Turns the jaws of an underwater gripper, endlessly, while a rod through it opens and closes them. Datum: rear face of the arm's acetal nose, forward positive, mm.
- Nose: bore 12.1 from 1 to 23, sealed by an O-ring 9.5 x 1.5.
- Thrust bearing 12 x 21 x 5 lies against the datum face, behind it. It takes 540 N forward pull.
- Drive: pinion with 17 teeth, module 0.4, 10.6 off the axis, toothed from −15.5 to −9.5. Roll torque 0.6 N m, peak 0.85.
- Jaw yoke: inside thread M12 x 1 from 25 to 37, locked by an M3 set screw at 31. It must allow the end play to be set.
- Push rod: 5.95 diameter, with its own O-ring.
- Landing load: 96 N across the jaws at 144.
- Front end in sea water, 20 bar. 40 a year.

Sea water stands in the narrow gap beside the seal, where stainless steel pits. Grade 2 titanium does not, so the gear, journal and thread can be one piece.

A centre distance of 10.6 mm with 17 teeth gives a wheel of 36. It is 5.5 mm wide. The shoulder in front is 13.2 mm, just under the teeth's root of 13.4 mm, so the hob runs out freely. The shoulder's end presses on the thrust bearing.

The journal is 12 mm with a 6 mm bore for the rod. A groove of 9.7 mm root squeezes the seal by 20 per cent. The weakest loaded section is the thread relief, 10.5 mm outside, at the nose's front edge. The landing load bends it with 11.5 N m, or 113 MPa, against a yield of about 275.

Four shallow slots round the thread take the set screw. They lock the yoke every quarter turn, which sets the end play in steps of 0.25 mm. All four are centred at 31, and each step moves the screw 0.25 mm along the axis. A round 3.2 mm seat would leave the 3 mm screw only 0.1 mm either way. So each slot runs along the axis, 3.2 mm wide, 4.2 mm long and 1.1 mm deep, which allows two steps either way. Its flat floor leaves 1.9 mm of wall over the bore.

CAD program (CadQuery, mm):

```python
"""Roll spindle. z = 0 is the gear's rear face, 15 mm behind the brief's datum; +z points forward."""

import math
import cadquery as cq

UP = (0, 0, 1)


def polar(radius, angle):
    return radius * math.cos(math.radians(angle)), radius * math.sin(math.radians(angle))


def circle(radius, count, start=0):
    return [polar(radius, start + k * 360 / count) for k in range(count)]


TAIL_L = 20
ARM_L = 193
SNOUT_L = 9
SNOUT_Z = TAIL_L + ARM_L
MODULE = 0.4
WHEEL_TEETH = 36
BACKLASH = 0.05
SPINDLE_Z = 183
WHEEL_W = 5.5
YOKE_Z = SNOUT_Z + SNOUT_L + 1
YOKE_BASE = 12
SPINDLE_M = 12
SPINDLE_THREAD = YOKE_Z - SPINDLE_Z
SPINDLE_COLLAR = 10
SPINDLE_L = SPINDLE_THREAD + YOKE_BASE
SEAT_W = 3.2
SEAT_L = 4.2  # lets the screw move two steps of 0.25 mm either way
SEAT_DEPTH = 1.1
SEAT_FLOOR = SPINDLE_M / 2 - SEAT_DEPTH
# (diameter, z) around the half section: the outside going up, then the bore going down
SPINDLE = [(MODULE * (WHEEL_TEETH + 2), 0), (MODULE * (WHEEL_TEETH + 2), WHEEL_W), (13.2, WHEEL_W), (13.2, SPINDLE_COLLAR), (SPINDLE_M, SPINDLE_COLLAR),
           (SPINDLE_M, SPINDLE_L - 0.7), (10.6, SPINDLE_L),
           (6, SPINDLE_L), (6, 0.5), (7, 0)]
SPINDLE_GROOVES = [(9.7, 20, 2.1), (10.5, SPINDLE_THREAD - 2, 2)]  # O-ring, thread relief
SPINDLE_SEATS = [cq.Plane(origin=(x * SEAT_FLOOR, y * SEAT_FLOOR, SPINDLE_L - YOKE_BASE / 2), xDir=UP, normal=(x, y, 0))
                 for x, y in circle(1, 4)]  # floors of the slots for the yoke's set screw: the end play is set in quarter turns


def tooth_gaps(teeth, width):
    """The gaps of a 20 degree involute spur gear with a tooth on +X."""
    pitch = MODULE * teeth / 2
    base, root, past = pitch * math.cos(math.radians(20)), pitch - 1.25 * MODULE, pitch + 1.1 * MODULE
    involute = lambda r: math.tan(math.acos(min(1, base / r))) - math.acos(min(1, base / r))
    half_gap = lambda r: math.degrees(math.pi / (2 * teeth) + BACKLASH / (2 * pitch) - involute(pitch) + involute(r))
    radii = [base + (past - base) * k / 5 for k in range(6)]
    lower = [polar(r, -half_gap(r)) for r in radii]
    upper = [polar(r, half_gap(r)) for r in reversed(radii)]
    gap = (
        cq.Workplane("XY")
        .moveTo(*polar(root, -half_gap(base)))
        .lineTo(*lower[0])
        .spline(lower[1:], includeCurrent=True)
        .lineTo(*upper[0])
        .spline(upper[1:], includeCurrent=True)
        .lineTo(*polar(root, half_gap(base)))
        .close()
        .extrude(width)
        .val()
    )
    return (
        cq.Workplane("XY")
        .polarArray(0, 180 / teeth, 360, teeth)
        .eachpoint(lambda loc: gap.moved(loc))
    )


spindle = (
    cq.Workplane("XZ")
    .polyline([(d / 2, z) for d, z in SPINDLE])
    .close()
    .revolve(360, (0, 0), (0, 1))
)
for root, z, width in SPINDLE_GROOVES:
    spindle = spindle.cut(cq.Workplane("XY", origin=(0, 0, z)).circle(10).circle(root / 2).extrude(width))

spindle = spindle.cut(tooth_gaps(WHEEL_TEETH, WHEEL_W))

for seat in SPINDLE_SEATS:
    # from the floor outward, past the thread
    spindle = spindle.cut(cq.Workplane(seat).slot2D(SEAT_L, SEAT_W).extrude(2 * SEAT_DEPTH))

result = spindle
```
